Outer half of the cover round a toy robot's right thigh. It is in plain view and must look like metal.

- Datum: the hip axis and the leg's middle plane, where the inner half meets it.
- Inside runs the leg's lever: 13 mm deep, centred on the hip axis, up to 10.3 mm to either side. Its web is 1.6 mm thick, with 4.8 mm holes 11 and 47 mm below the hip. The cover must hold on there.
- The inner half's screw tubes end on the web's far face; screws are 2.3 × 8 mm.
- A link, 6 mm wide and 2.8 mm thick, hangs 16 mm behind the hip and needs side guidance near its top.
- A clip, 11 mm across, turns on the hip axis 10.2 mm out.
- The shin's socket takes the lower end: 13.9 mm deep outward; at the middle plane it reaches 18.6 mm ahead and 27.5 mm behind at 52 mm below the hip, 15.8 and 24.8 mm at 74 mm.
- The pelvis wall is about 13.5 mm out at hip height.
- 100,000 a year.

The lever carries the leg's load, so this is a cover that must stay put and look solid. I mould it in ABS, 1.5 mm thick, and paint it silver.

Two bosses, 4.6 mm across, pass through the holes in the lever's web and enter the inner half's tubes by 1 mm. Gussets beside them end on the near face of the web. The screws thus clamp the web between the two halves, and the cover can't slide on the lever.

Outside, the half is widest, 15.3 mm, about 32 mm below the hip. It narrows to about 12 mm at the bottom, to enter the shin's socket, and toward the top, to swing inside the pelvis wall. A half-round notch in the top edge, 11.3 mm across, clears the clip.

A forked rib 16 mm below the hip leaves 0.35 mm round the link and keeps its eye in line with its rod. Four grooves, 0.5 mm deep, run across the outside as armour joints.

The model, in build123d:

```python
"""Right thigh outer. The leg's middle plane is x = 0, and the outside faces -x; y runs backward and z up from the floor.
The hip axis lies along x at y = -7, z = 178."""

from functools import cache
from math import hypot, radians, tan
from build123d import *

LIMB_WALL = 1.5
DRAFT = 1.5
RIB_DRAFT, BORE_DRAFT = 0.55, 0.55
RIB = 1.05
EASE_W, EASE_DEPTH = 1.4, 0.4  # against sink, the wall is thinner round the roots of bosses and tall ribs
LINE_DEPTH = 0.5
FAR = 52  # beyond every skin
PILOT_D, CLEAR_D, WELL_D = 1.85, 2.6, 4.8
BOSS_D, TUBE_D, SPIGOT, WELL_FLOOR = 4.6, 7, 1, 1.6
CLIP_D = 11
HIP_Y, HIP_Z = -7, 178
LINK_GAP = 16  # the levelling link lies behind the lever
LINK_Y = HIP_Y + LINK_GAP
THIGH_OUTER = [(106, -22, 17, 12, 0.8, 0.8, 3), (126, -25, 20, 12.6, 0.8, 0.8, 3), (146, -26, 21.5, 15.3, 0.8, 0.8, 3),
    (166, -24, 21, 13.8, 0.8, 0.8, 3), (186, -18.5, 18, 8.5, 0.8, 0.8, 3)]
THIGH_INNER_W = [13, 13.6, 14.3, 14.3, 14.2]
THIGH_Z = (108, 179)
THIGH_GROOVES = [162, 154, 146.5, 139.5]
THIGH_NOTCH = (-12.8, 15.5, 172)  # in the inner half only
LINK_GUIDE_Z, LINK_GUIDE_PLAY = 162, 0.35  # a forked rib holds the link's eye in line with its rod
LEVER_WEB = 0.8  # half of it
THIGH_SCREWS = [(HIP_Y, 131, -LEVER_WEB), (HIP_Y, 167, -LEVER_WEB)]
LINK_W, LINK_HALF = 6, 1.4


class Side:
    """One side of a parting plane: u and v lie in the plane, w is the height along the mould's pull."""

    def __init__(self, u, v, w, origin=(0, 0, 0)):
        self.u, self.v, self.w, self.origin = (Vector(a) for a in (u, v, w, origin))

    def __call__(self, u, v, w=0.0):
        return self.origin + self.u * u + self.v * v + self.w * w

    def facing(self, u, v, w):
        """The place of a part that stands there with its z along w."""
        return Location(Plane(self(u, v, w), self.u, self.w))


LEFT, RIGHT = (Side((0, 1, 0), (0, 0, 1), (way, 0, 0)) for way in (1, -1))


def box(u0, u1, v0, v1):
    return [(u0, v0), (u1, v0), (u1, v1), (u0, v1)]


def grown(outline, by):
    """The outline with every side moved outward."""
    points = [Vector(*p[:2]) for p in outline]
    turn = 1 if sum(a.cross(b).Z for a, b in zip(points, points[1:] + points[:1])) > 0 else -1
    normals = [(b - a).normalized().cross(Vector(0, 0, turn)) for a, b in zip(points, points[1:] + points[:1])]
    moved = [p + (m + n) * (by / (1 + m.dot(n))) for p, m, n in zip(points, normals[-1:] + normals, normals)]
    return [(p.X, p.Y) for p in moved]


def prism(side, outline, w0, w1, draft=RIB_DRAFT):
    """An outline at w0 drawn out to w1, growing by the draft on its way."""
    near = [side(*p[:2], w0) for p in outline]
    far = [side(*p, w1) for p in grown(outline, abs(w1 - w0) * tan(radians(draft)))]
    walls = [[near[k - 1], near[k], far[k], far[k - 1]] for k in range(len(near))]
    return Solid(Shell([Face(Wire.make_polygon(loop)) for loop in (near, far, *walls)])).fix()


def post(side, at, d, w0, w1, draft=RIB_DRAFT):
    """A round of diameter d at w0 drawn out to w1, growing by the draft on its way."""
    start = Plane(side(*at, w0), side.u, side.w * (1 if w1 > w0 else -1))
    if not draft:
        return Solid.make_cylinder(d / 2, abs(w1 - w0), start)
    return Solid.make_cone(d / 2, d / 2 + abs(w1 - w0) * tan(radians(draft)), abs(w1 - w0), start)


def turned(start, way, profile, seam):
    """A profile of (length, radius) revolved about the line that leaves start along way."""
    start, way, seam = Vector(start), Vector(way), Vector(seam)
    rim = [(profile[0][0], 0), *profile, (profile[-1][0], 0)]
    rim = [p for p, before in zip(rim, rim[-1:] + rim) if p != before]
    return Solid.revolve(Face(Wire.make_polygon([start + way * s + seam * r for s, r in rim])), 360, Axis(start, way))


def disc(side, at, profile):
    """A round boss or hole along the pull, from a profile of (height, radius)."""
    return turned(side(*at), side.w, profile, side.u)


def lofted(side, rows, inset=0.0):
    """A smooth half limb through rows (v, u front, u back, w, front sweep, back sweep, corner radius)."""
    sections = []
    for v, u0, u1, w, sweep0, sweep1, radius in rows:
        lean0, lean1, top = sweep0 / w, sweep1 / w, w - inset
        u0, u1 = u0 + inset * hypot(1, lean0), u1 - inset * hypot(1, lean1)
        low = -1 - inset
        corners = [(u0 + lean0 * low, low), (u0 + lean0 * top, top), (u1 - lean1 * top, top), (u1 - lean1 * low, low)]
        a, b, c, d = (side(u, v, height) for u, height in corners)
        edges, last = [], a
        for before, corner, after in ((a, b, c), (b, c, d)):
            into, out = (corner - before).normalized(), (after - corner).normalized()
            cut = (radius - inset) * tan(radians(into.get_angle(out)) / 2)
            edges += [Edge.make_line(last, corner - into * cut), Edge.make_tangent_arc(corner - into * cut, into, corner + out * cut)]
            last = corner + out * cut
        sections.append(Wire([*edges, Edge.make_line(last, d), Edge.make_line(d, a)]))
    return Solid.make_loft(sections)


def blended(body, feature, radius, mode=Mode.ADD, where=None):
    """The body with a feature added to it or taken from it, and the seam between them rounded: all of it, or the edges that where picks."""
    both = body.fuse(feature) if mode == Mode.ADD else body.cut(feature)
    return both.fillet(radius, list(filter(where, new_edges(body, feature, combined=both)))) if radius else both


def shell(side, skin, rooms, inside=(), eased=(), rooted=()):
    """A half shell: the skin cut off at the parting and hollowed by the rooms, with bosses and ribs left standing in them.
    Within the eased spots the rooms reach a little further. rooted: bosses and ribs as (features, radius at their roots)."""
    stock = skin.fuse(prism(side, box(-400, 400, -400, 400), -0.2, -30, 0))
    hollow = prism(side, box(-410, 410, -410, 410), 0, -31, 0).fuse(*rooms)
    if eased:
        hollow = hollow.fuse(*(hollow.moved(Location(side.w * EASE_DEPTH)) & Compound(eased)).solids())
    if inside:
        hollow = hollow.cut(*inside)
    for features, radius in rooted:
        for feature in features:
            hollow = blended(hollow, feature, radius, Mode.SUBTRACT)
    return stock.cut(hollow)


def rib(side, outline, tip=0.0):
    return prism(side, outline, tip, FAR)


def boss(side, u, v, meet):
    """A screw boss, cored down to the wall; it meets the other half's tube at the height meet."""
    return post(side, (u, v), BOSS_D, meet - SPIGOT, FAR).cut(post(side, (u, v), PILOT_D, meet - SPIGOT - 0.2, FAR + 1, -BORE_DRAFT))


def tube(side, u, v, meet):
    return post(side, (u, v), TUBE_D, -meet, FAR)


def well(side, u, v, meet):
    """The bore of a tube: a socket for the boss, the clearance hole and the well for the screw's head."""
    socket, floor, seat = BOSS_D / 2 + 0.12, SPIGOT - meet, SPIGOT + WELL_FLOOR - meet
    mouth = WELL_D / 2 + (FAR - seat) * tan(radians(RIB_DRAFT))
    return disc(side, (u, v), [(-meet - 0.3, socket + 0.4), (0.3 - meet, socket), (floor, socket), (floor, CLEAR_D / 2), (seat, CLEAR_D / 2),
        (seat, WELL_D / 2), (FAR, mouth)])


def screw_posts(side, screws, wells):
    return [(tube if wells else boss)(side, *screw) for screw in screws]


def boss_roots(side, screws, wells=False):
    return [] if wells else [post(side, (u, v), BOSS_D + 2 * EASE_W, 2, FAR, 0) for u, v, _ in screws]


def level_rib(x0, x1, z, thick=RIB):
    return box(x0, x1, z - thick / 2, z + thick / 2)


def upright_rib(x, z0, z1, thick=RIB):
    return box(x - thick / 2, x + thick / 2, z0, z1)


def leg_posts(side, screws, wells):
    """Bosses pass through the lever; their gussets and the tubes' tips clamp its web."""
    gussets = [rib(side, upright_rib(y, z + way * 1.6, z + way * 4.4), LEVER_WEB) for y, z, meet in screws if meet < 0 and not wells
        for way in (1, -1)]
    return [*screw_posts(side, screws, wells), *gussets]


@cache
def thigh_half(inner):
    """A half of the left thigh; the inner one has the screw wells."""
    side = RIGHT if inner else LEFT
    rows = [(*row[:3], w, *row[4:]) for row, w in zip(THIGH_OUTER, THIGH_INNER_W)] if inner else THIGH_OUTER
    floor = lofted(side, rows, LINE_DEPTH)
    with BuildPart() as skin:
        add(lofted(side, rows))
        add([prism(side, box(-40, 40, z - 0.3, z + 0.3), -3, 20) - floor for z in THIGH_GROOVES], mode=Mode.SUBTRACT)
        add(prism(side, box(-40, 40, *THIGH_Z), -2, 20, -DRAFT), mode=Mode.INTERSECT)
    fork = upright_rib(LINK_Y, LINK_GUIDE_Z - 2, LINK_GUIDE_Z + 2, LINK_W + 2 * LINK_GUIDE_PLAY)
    guide = rib(side, level_rib(LINK_Y - LINK_W, 30, LINK_GUIDE_Z)).cut(prism(side, fork, LINK_HALF + LINK_GUIDE_PLAY, -1, 6))
    with BuildPart() as thigh:
        add(shell(side, skin.part, [lofted(side, rows, LIMB_WALL)], [*leg_posts(side, THIGH_SCREWS, inner), guide],
            boss_roots(side, THIGH_SCREWS, inner)))
        if inner:
            add([prism(side, box(*THIGH_NOTCH, 200), 20, 5), *(well(side, *screw) for screw in THIGH_SCREWS)], mode=Mode.SUBTRACT)
        else:
            add(post(side, (HIP_Y, HIP_Z), CLIP_D + 0.3, 20, 5), mode=Mode.SUBTRACT)
    return thigh.part


piece = thigh_half(False)

with BuildPart() as mirrored:
    add(piece.mirror(Plane.YZ))

result = mirrored.part
```
